A centring microscope sits inside a milling head. This part holds its optics in line. Axes: x right and y back from the spindle's axis, z up from the housing's underside.

- It stands on the housing floor, z 10, held by M4 screws from below at (-77, -18) and (-62, 4).
- Objective: barrel 14.98 mm, axis at (-42, 0), from z 10 to 54, with a 19 mm shoulder below z 10; slides to focus, then is locked from the front.
- Prism with a beam splitter on the objective's axis, 43 × 16 × 16 mm, glued: x -77 to -34, y ±8, z 58 to 74. It sends the light forward at x -69, z 66.
- Ground glass, 20 × 2 mm, front face at y -28.
- Lamp, 10 mm stem, 14 mm long, above the prism on the objective's axis; its collar rests at z 90.
- A coupling, 28 mm across, spins on the spindle's axis. The room ends at x -121, y 36 and z 101.
- No stray light on the glass.
- 10 a year.

Four optical parts must keep their places to each other, so I put all their seats in one aluminium block, 57 × 42 × 80 mm. Its front face lies at the ground glass's plane and its top at the lamp's collar. It ends 14 mm short of the coupling.

Objective and lamp share one vertical axis: a 15 mm bore from below, a 10 mm bore from above. An M4 set screw from the front holds each, so focusing needs only the head's front open. In a plain bore, though, the objective could only slide down, because its shoulder would already touch the block at z 10. So the bore has a counterbore from below, 20 mm across and 3 mm deep; the barrel, raised by 3 mm, still stays 1 mm short of the prism.

The prism lies in a slot 16.1 mm high, open at the back and both sides. A plain cutter can reach it, and the prism slides in from behind against the slot's floor. The slot is cut last, across the finished bores. In front of it 20 mm of metal ties the upper part to the lower.

A 14 mm light way leads forward to a 20 mm recess, 2 mm deep, for the glass. Matt black paint keeps stray light down inside the block, but that alone isn't enough. The splitter throws part of the lamp's light to the right. With a clear prism it would leave by the slot's open end, meet the bright coupling, and come back straight through the prism to the glass. So the prism's right end face, 16 × 16 mm, is painted matt black before it is glued in, which stops this light both ways.

The part in CadQuery (millimetres):

```python
"""Optics body."""

import cadquery as cq

PITCH = {3: 0.5, 4: 0.7, 5: 0.8, 6: 1, 8: 1.25, 10: 1.5}
LEAD_IN = 0.4
HOUSING_WALL = 10
SCREEN_AT = (-69, 66)
OPTICS_X = (-85, -28)
OPTICS_Y = (-28, 14)
OPTICS_TOP = 90
OPTICS_SCREWS = [(-77, -18), (-62, 4)]
PRISM = 16
LIGHT_WAY = 14
GLASS_D = 20
GLASS_T = 2
OBJECTIVE_X = -42
OBJECTIVE_D = 15
SHOULDER_D = 20
FOCUS_UP = 3  # the objective's shoulder can rise this far into the block
LAMP_D = 10
OPTICS_SET_SCREWS = (30, 83)

x, z = SCREEN_AT
width = OPTICS_X[1] - OPTICS_X[0]
front = cq.Workplane("XZ", origin=(0, OPTICS_Y[0], 0))  # a negative extrusion goes into the block
bottom = cq.Workplane("XY", origin=(0, 0, HOUSING_WALL))

body = (
    cq.Workplane("XY", origin=(OPTICS_X[0], OPTICS_Y[0], HOUSING_WALL))
    .box(width, OPTICS_Y[1] - OPTICS_Y[0], OPTICS_TOP - HOUSING_WALL, centered=False)
    .edges("|Y")
    .fillet(3)
)

# open to the right, where the prism's end face is painted black
prism_slot = cq.Workplane("XY", origin=(OPTICS_X[0], -PRISM / 2, z)).box(
    width, OPTICS_Y[1] + PRISM / 2, PRISM + 2 * 0.05, centered=(False, False, True)
)
body = body.cut(prism_slot)

body = body.cut(front.moveTo(x, z).circle(LIGHT_WAY / 2).extrude(OPTICS_Y[0]))
body = body.cut(front.moveTo(x, z).circle(GLASS_D / 2).extrude(-GLASS_T))

shoulder_z = HOUSING_WALL + FOCUS_UP
objective = (
    cq.Workplane("XZ", origin=(OBJECTIVE_X, 0, 0))
    .polyline(
        [
            (0, HOUSING_WALL),
            (SHOULDER_D / 2, HOUSING_WALL),
            (SHOULDER_D / 2, shoulder_z),
            (OBJECTIVE_D / 2 + LEAD_IN, shoulder_z),
            (OBJECTIVE_D / 2, shoulder_z + LEAD_IN),
            (OBJECTIVE_D / 2, z),
            (0, z),
        ]
    )
    .close()
    .revolve(360, (0, 0, 0), (0, 1, 0))
)
body = body.cut(objective)

# the lamp shines down through prism and objective
lamp = cq.Workplane("XY", origin=(OBJECTIVE_X, 0, z)).circle(LAMP_D / 2).extrude(OPTICS_TOP - z)
body = body.cut(lamp)

set_screws = (
    front.pushPoints([(OBJECTIVE_X, height) for height in OPTICS_SET_SCREWS])
    .circle(4 / 2)
    .extrude(OPTICS_Y[0])
)
body = body.cut(set_screws)

threads = bottom.pushPoints(OPTICS_SCREWS).circle(4 / 2).extrude(12)
cores = bottom.pushPoints(OPTICS_SCREWS).circle((4 - PITCH[4]) / 2).extrude(12 + 3 * PITCH[4])
body = body.cut(threads).cut(cores)

result = body
```
